We need 150,000 a year of the first gear in a toy's walking drive, fixed on the plain 2 mm shaft of a small brushed motor. Measured from the motor's front face, the shaft ends at 9 mm and a boss reaches 1.6 mm, while the mating acetal wheel lies from 3 to 6 mm, 12.5 mm off the shaft's axis, with 40 teeth of module 0.5 at 20° and a profile shift of -0.3. It runs at 9,600 rpm and must pass 2 mN m without slipping when a leg jams.

The centre distance leaves 50 - 40 = 10 teeth. So few teeth are undercut at the root, so I shift the profile by +0.3, which matches the wheel's -0.3 and keeps the 12.5 mm. The root radius becomes 2.03 mm, which leaves 1.0 mm of metal round the shaft.

The grip on a plain round shaft decides the material. A plastic hub this thin would creep and loosen, so I use free-cutting brass, turned, drilled and reamed from bar and then hobbed. The bore is 1.98 mm, pressed on with 0.02 mm of interference. It needs the reamer, since a drill alone can cut a few hundredths too wide and leave the pinion loose.

The load on a tooth is small, 2 / 2.5 = 0.8 N. At 4.5 mm long, set from 2.5 to 7 mm, the pinion covers the wheel's 3 mm face with some to spare at both ends and stays clear of the motor's boss.

The part in CadQuery (millimetres):

```python
"""Pinion, along Z from its end next to the motor; z = 0 lies 2.5 mm from the motor's front face."""

import math
import cadquery as cq

MODULE = 0.5
PRESSURE = 20
BACKLASH = 0.06
SHIFT = 0.3
PINION_T = 10
PINION_L = 4.5
PIN_D = 2
PRESS_BORE = PIN_D - 0.02  # reamed: tight on a motor's shaft


def polar(radius, angle):
    return radius * math.cos(math.radians(angle)), radius * math.sin(math.radians(angle))


def teeth(count, shift=0.0):
    """An involute wheel's outline, with a tooth on the X axis."""
    pitch, slope = MODULE * count / 2, math.radians(PRESSURE)
    base, tip, root = pitch * math.cos(slope), pitch + MODULE * (1 + shift), pitch - MODULE * (1.25 - shift)
    involute = lambda a: math.tan(a) - a
    half = lambda r: math.degrees((MODULE * (math.pi / 2 + 2 * shift * math.tan(slope)) - BACKLASH) / (2 * pitch) + involute(slope) - involute(math.acos(min(base / r, 1))))
    low, step = max(base, root), 360 / count
    middle = 0.6 * low + 0.4 * tip
    outline = cq.Workplane("XY").moveTo(*polar(root, -half(low)))
    for k in range(count):
        at = k * step
        outline = (
            outline.lineTo(*polar(low, at - half(low)))
            .threePointArc(polar(middle, at - half(middle)), polar(tip, at - half(tip)))
            .lineTo(*polar(tip, at + half(tip)))
            .threePointArc(polar(middle, at + half(middle)), polar(low, at + half(low)))
            .lineTo(*polar(root, at + half(low)))
        )
        if k < count - 1:
            outline = outline.lineTo(*polar(root, at + step - half(low)))
    return outline.close()


pinion = (
    teeth(PINION_T, SHIFT)
    .extrude(PINION_L)
    .faces(">Z")
    .workplane(origin=(0, 0, PINION_L))
    .hole(PRESS_BORE)
)

result = pinion
```
